A pawl in a hoist's load brake must be pressed against its ratchet however the hoist hangs. Take the pawl's pivot as origin, with the ratchet's axis toward -y, and heights from the side plate. The pivot post has a collar of 12 mm diameter that rises 9.9 mm; the 4 mm thick pawl lies above it, from 10 to 14 mm. The plate, 5 mm thick, has a 1.3 mm hole at x 10, y 7.3 mm, and the pawl one at x 11.5, y -7.3 mm. The spring must give at least 40 N mm about the pivot with the pawl down, and allow it to lift 10 degrees at every tooth. Its coils have to stay within 9.5 mm of the pivot. There are two to a hoist, 40,000 a year, and they run dry.

The space round the collar suits a torsion spring. It has 4.5 turns of 1 mm spring steel wire on a mean radius of 7.3 mm: 0.8 mm clear of the collar, and within 7.8 mm of the pivot. The half turn brings the two legs out on opposite sides, in line with the two holes. Each leg ends in a right-angle hook of 2 mm radius, one down into the plate and one up into the pawl, so no other fixing is needed.

The turns are pitched at 1.6 mm and so don't rub on each other. They fill the height from 0.5 to 8.7 mm.

The rate is about 48 N mm/rad, and fitting winds the spring by 70 degrees: 59 N mm. With the pawl lifted it rises to about 67 N mm, or 680 MPa in the wire, which is modest for a spring that moves at every tooth. The program draws the spring as fitted. It is wound on a wire bender 70 degrees short of that, to 4.3 turns on a mean radius of 7.6 mm, and phosphated; wound as drawn, it would not press the pawl at all.

The part in OpenSCAD (millimetres):

```openscad
// Pawl spring, as fitted: wound up by 70 degrees. The side plate's face, from which heights are given, is at z = 21.

$fn = 96;

PLATE_T = 5;
GAP_Z = 16;
PLATE_Z = GAP_Z + PLATE_T;
SPRING_FOOT = 10;
SPRING_TOE = 11.5;
PAWL_COIL = 7.3;

WIRE_D = 1;
BEND_R = 2;
PITCH = 1.6;
HALF_TURNS = 9;

foot_z = PLATE_Z - 4;
coil_z = foot_z + 3 + BEND_R;
coil_top = coil_z + HALF_TURNS * PITCH / 2;
toe_z = coil_top + BEND_R;

step = 360 / $fn;
wire_sides = 48;

// Each station of the path is [point, tangent, sideways], the last two being unit vectors

// The foot, bent in towards the coil
foot = [
    [[SPRING_FOOT, PAWL_COIL, foot_z], [0, 0, 1], [0, -1, 0]],
    for (a = [0 : step : 90]) [
        [SPRING_FOOT - BEND_R + BEND_R * cos(a), PAWL_COIL, foot_z + 3 + BEND_R * sin(a)],
        [-sin(a), 0, cos(a)],
        [0, -1, 0]
    ]
];

// The coil: tilted half circles, each rising half the pitch
half_turn_r = norm([PAWL_COIL, PITCH / 4]);
coil = [
    for (i = [0 : HALF_TURNS - 1], a = [0 : step : 180 - step])
        let (
            side = i % 2 == 0 ? 1 : -1,
            z = coil_z + i * PITCH / 2,
            tangent = [
                -side * cos(a),
                -side * PAWL_COIL / half_turn_r * sin(a),
                PITCH / 4 / half_turn_r * sin(a)
            ],
            sideways = [-tangent[1], tangent[0], 0]
        ) [
            [-side * half_turn_r * sin(a), side * PAWL_COIL * cos(a), z + PITCH / 4 * (1 - cos(a))],
            tangent,
            sideways / norm(sideways)
        ]
];

// The toe, bent up
toe = [
    [[0, -PAWL_COIL, coil_top], [1, 0, 0], [0, 1, 0]],
    for (a = [0 : step : 90]) [
        [SPRING_TOE - BEND_R + BEND_R * sin(a), -PAWL_COIL, toe_z - BEND_R * cos(a)],
        [cos(a), 0, sin(a)],
        [0, 1, 0]
    ],
    [[SPRING_TOE, -PAWL_COIL, toe_z + 3.5], [0, 0, 1], [0, 1, 0]]
];

module wire(path, d, sides) {
    last = len(path) - 1;
    points = [
        for (s = path, j = [0 : sides - 1])
            let (a = j * 360 / sides)
                s[0] + d / 2 * (cos(a) * s[2] + sin(a) * cross(s[1], s[2]))
    ];
    skin = [
        for (i = [0 : last - 1], j = [0 : sides - 1])
            let (
                k = (j + 1) % sides,
                near = i * sides,
                far = near + sides
            )
                each [
                    [near + j, far + j, far + k],
                    [near + j, far + k, near + k]
                ]
    ];
    start_face = [for (j = [0 : sides - 1]) j];
    end_face = [for (j = [sides - 1 : -1 : 0]) last * sides + j];
    polyhedron(points, concat([start_face], skin, [end_face]), convexity = 10);
}

wire(concat(foot, coil, toe), WIRE_D, wire_sides);
```
